Utilities clamp bare conductors of 3.25 to 14.6 mm to a fuse cutout outdoors, and this is the base that the conductors lie on, between them and a flat terminal strap 32 mm wide. An M10 carriage bolt comes through the strap, its 10.1 mm square neck standing 2.6 mm proud, and a nut drives a jaw, 31 mm wide and 30 mm long, onto conductors that lie 12.5 mm to either side of the bolt: up to 7 mm across on one side, 7 to 14.6 mm on the other. The base must pass 100 A, let no conductor slip out sideways under a 200 N pull and keep the jaw from turning with the nut; porcelain begins 30 mm from the bolt on the large conductors' side, and 200,000 bases are needed a year.

A floor with two unequal lips does the job, sand cast in bronze and tinned. The back is flat and everything else rises from it with 2° draft, so the mould needs no core. Only the square hole is broached afterwards.

- **Floor:** 4 mm thick. It lies on the strap, so the clamping force passes straight through it.
- **High lip:** 12 mm above the floor. Between bolt and lip there are 14.8 mm, just enough for the 14.6 mm conductor, and a 7 mm radius in the corner suits its curve.
- **Low lip:** 4.5 mm above the floor, over half the height of a 7 mm conductor. It stands about 1 mm from the jaw's edge and stops it turning while the jaw is low. On thicker conductors, the conductor in the jaw's vee does that.
- **Square hole:** 10.6 mm. The bolt's neck keeps the base from turning on the strap.

A 7 mm tail and two side tabs complete the casting; the longer tab ends 28 mm from the bolt, clear of the porcelain.

The model, in FreeCAD:

```python
"""Keeper."""

import math

import FreeCAD as App
import Part
from FreeCAD import Vector

SQUARE_HOLE = 10.6
BRACKET_T = 4.76
KEEPER_T, KEEPER_X, KEEPER_TAIL, KEEPER_DRAFT = 4, (-19.5, 23), 7, 2
LOW_LIP, HIGH_LIP, LIP_T, TAB_X, TAB_W, TAB_T = 8.5, 16, 2.5, (-23.5, 28), 12, 4.5
JAW_L = 30
JAW_EDGE = 3


def outline(corners, length):
    """A bar along y, centred on y = 0, through corners (x, z, radius)."""
    points = [Vector(x, -length / 2, z) for x, z, radius in corners]
    bar = Part.Face(Part.makePolygon(points + points[:1])).extrude(Vector(0, length, 0))
    for x, z, radius in corners:
        if radius:
            corner = [e for e in bar.Edges if (e.CenterOfMass - Vector(x, 0, z)).Length < 0.01]
            bar = bar.makeFillet(radius, corner)
    return bar


def square_punch(size=SQUARE_HOLE):
    """The hole for a carriage bolt's neck."""
    depth = BRACKET_T + 1
    punch = Part.makeBox(size, size, 2 * depth, Vector(-size / 2, -size / 2, -depth))
    return punch.makeFillet(1, [e for e in punch.Edges if e.BoundBox.ZLength > depth])


def keeper_block(xs, ys, height, edge):
    inset = height * math.tan(math.radians(KEEPER_DRAFT))
    # A wedge narrows along y: stand it up so that it narrows along z
    block = Part.makeWedge(
        xs[0], 0, -ys[1], -ys[1] + inset, xs[0] + inset,
        xs[1], height, -ys[0], -ys[0] - inset, xs[1] - inset,
    ).rotated(Vector(0, 0, 0), Vector(1, 0, 0), 90)
    top_edges = [e for e in block.Edges
                 if e.BoundBox.ZMin > height - 0.01 and e.BoundBox.YLength < 0.01]
    return block.makeFillet(edge, top_edges)


def cast_keeper():
    """The connector's base: its lips shut the conductors in and keep the jaw from turning."""
    (left, right), ends = KEEPER_X, (-JAW_L / 2, JAW_L / 2)
    keeper = keeper_block((left, right / 2), ends, LOW_LIP, JAW_EDGE)
    keeper = keeper.fuse(keeper_block((0, right), ends, HIGH_LIP, JAW_EDGE)).removeSplitter()
    keeper = keeper.cut(outline([
        (left + LIP_T + 0.2, HIGH_LIP, 0),
        (left + LIP_T + 0.6, KEEPER_T, 2),
        (right - LIP_T - 1, KEEPER_T, 7),
        (right - LIP_T - 0.5, HIGH_LIP, 0),
    ], 2 * JAW_L)).removeSplitter()
    keeper = keeper.fuse(
        keeper_block((left + 1, right - 1), (0, ends[1] + KEEPER_TAIL), KEEPER_T, 1)
    ).removeSplitter()
    for xs in ((TAB_X[0], left + 2), (right - 2, TAB_X[1])):
        keeper = keeper.fuse(keeper_block(xs, (-TAB_W / 2, TAB_W / 2), TAB_T, 1)).removeSplitter()
    return keeper


result = cast_keeper().cut(square_punch()).removeSplitter()
Part.show(result)
```
